Firefighters in wet gloves turn a nozzle's spray sleeve by two rods, and each rod needs a grip. Measured from the rod's seat on the sleeve, the rod is 16 mm thick and 77 mm long. It has three grooves of 14.5 mm diameter, each 4 mm wide, starting at 40, 49 and 58 mm, and two flats 13 mm apart over the last 8 mm. The sleeve needs a few millimetres of clear space round the seat, and the grip may reach out to 106 mm. A hand pushes sideways with up to 180 N. The grip must stay on without glue or tools, and cover the rod's end. Sun, rain and foam are normal. Quantity: 1,000 a year.

The grip is compression moulded in EPDM, soft enough to push on and proof against weather and foam. Its bore is 15.2 mm, so it clamps the 16 mm rod and sinks into the three grooves.

It is 73 mm long and starts 10 mm from the seat. The bore is 67 mm deep and stops on the rod's end, which leaves a 6 mm cap over the metal.

The outside grows from 24 mm at the inner end to 27.5 mm at the outer, so a wet glove is less likely to slide off. Twelve flutes, about 1.35 mm deep, give the fingers an edge to turn against. They follow the taper and run out at both ends, so the mould can draw along the grip. At least 3 mm of rubber remains under each flute.

The part in CadQuery (millimetres):

```python
"""Handgrip. Its inner end is at z = 0, 10 mm out from the rod's seat, and z points outward along the rod.

FLAT_R and GRIP_R are the distances of the seat and of the inner end from the nozzle's axis.
"""

import cadquery as cq

FLAT_R = 54
ROD_D = 16
ROD_L = 77
GRIP_R, GRIP_L, GRIP_D, GRIP_STRETCH, FLUTES, FLUTE_D = 64, 73, (24, 27.5), 0.8, 12, 3.5

bore, depth = ROD_D - GRIP_STRETCH, FLAT_R + ROD_L - GRIP_R
grip = (
    cq.Workplane("XZ")
    .polyline([
        (bore / 2, 0),
        (GRIP_D[0] / 2, 0),
        (GRIP_D[1] / 2, GRIP_L),
        (0, GRIP_L),
        (0, depth),
        (bore / 2, depth),
    ])
    .close()
    .revolve(360, (0, 0), (0, 1))
    .faces(">Z").edges().fillet(2)
    .faces("<Z").edges(cq.selectors.RadiusNthSelector(-1)).fillet(1)
)

# the flutes lean outwards with the taper of the grip
flute = cq.Wire.makeCircle(FLUTE_D / 2, cq.Vector(GRIP_D[0] / 2 + 0.4, 0, -1), cq.Vector(0, 0, 1))
lean = cq.Vector((GRIP_D[1] - GRIP_D[0]) / 2, 0, GRIP_L).normalized()
cutter = cq.Solid.extrudeLinear(flute, [], lean * (GRIP_L + 2))
cutters = (
    cq.Workplane("XY")
    .polarArray(0, 0, 360, FLUTES)
    .eachpoint(lambda loc: cutter.moved(loc))
)

result = grip.cut(cutters)
```
